The spin coater's text display sits behind a cut-out in its sloping control panel. We need the frame that holds a clear pane over it and keeps spilled photoresist, PGMEA and isopropanol out.

Take the centre of the cut-out as datum. The cut-out is 97.4 × 40.1 mm and the readable area 77 × 25.2 mm. The pane is acrylic, 102 × 47 × 1.5 mm with 3.5 mm corner radii. Under it lies a soft foam gasket, 114.5 × 56 × 1 mm with the same radii, which seals when squeezed by about 30%. The panel has four 3.4 mm holes at 108 × 29 mm, and the gasket surrounds them. Four standoffs for the display board, 4.2 mm across with open M2.5 bores, are pressed through the panel at 93 × 55 mm, flush with its front.

A toggle switch's nut begins 71 mm to the left and the keypad 75 mm to the right. The panel ends 50.5 mm above the datum. We build 100 machines a year, with one frame each.

The frame must clamp a pane and squeeze a gasket by a set amount, and solvent will drip on it. I mill it from 6061 and anodise it black: a mould would not pay at 100 a year, and PGMEA attacks many plastics. Acrylic is one of them: a spill can cloud and crack the pane, so I ask its designer for 1.5 mm glass instead, to the same outline, which this frame takes unchanged.

It is 118 × 67 × 4 mm. Two stepped rebates are cut from the back. The outer one is 0.7 mm deep, so the rim meets the panel when the 1 mm foam is squeezed by 30%, however hard the screws are tightened. The inner one goes 1.5 mm deeper and takes the pane. Both are 0.5 mm larger than what they hold, and their 3.5 mm corners suit a milling cutter as well as the pane.

The 99 × 39 mm window leaves a lip over the pane, 1.5 mm wide at the ends and 4 mm along the sides. The lip is 1.8 mm thick, with a 1.5 mm chamfer round the window. The four 3.4 mm screw holes pass through the gasket's area, so the foam seals round them too.

The frame's height comes from the display's standoffs. Their bores reach 28.75 mm above and below the datum, but a gasket 56 mm high ends at 28 mm, so solvent that creeps under the rim could run through them to the display. I ask the gasket's designer for 62 mm instead, and the outer rebate is 62.5 mm high to suit. The foam then reaches 1.4 mm past the standoffs, and leaves the rim 2.25 mm wide above and below.

The part in CadQuery (millimetres):

```python
"""Display bezel."""

import cadquery as cq

CLEAR = {3: 3.4, 4: 4.5, 5: 5.5, 6: 6.6}  # clearance holes
BEZEL_W, BEZEL_H, BEZEL_T, BEZEL_SCREWS = 118, 67, 4, (108, 29)
BEZEL_WINDOW, BEZEL_CHAMFER, PANE, PANE_T = (99, 39), 1.5, (102, 47), 1.5
PANE_GASKET = (114.5, 62)  # covers the display's standoffs
GASKET_REBATE = 0.7
REBATE_R = 3.5
REBATE_PLAY = 0.5
PANE_REBATE = GASKET_REBATE + PANE_T


def rounded_block(width, height, radius, thickness):
    return cq.Workplane("XY").rect(width, height).extrude(thickness).edges("|Z").fillet(radius)


bezel = (
    cq.Workplane("XY")
    .rect(BEZEL_W, BEZEL_H)
    .extrude(BEZEL_T)
    .cut(rounded_block(*BEZEL_WINDOW, 4, BEZEL_T))
    .faces(">Z")
    .edges("not (<X or >X or <Y or >Y)")
    .chamfer(BEZEL_CHAMFER)
)
for size, deep in ((PANE_GASKET, GASKET_REBATE), (PANE, PANE_REBATE)):
    bezel = bezel.cut(rounded_block(*[side + REBATE_PLAY for side in size], REBATE_R, deep))

result = (
    bezel.faces(">Z")
    .workplane(origin=(0, 0, 0))
    .rect(*BEZEL_SCREWS, forConstruction=True)
    .vertices()
    .hole(CLEAR[3])
)
```
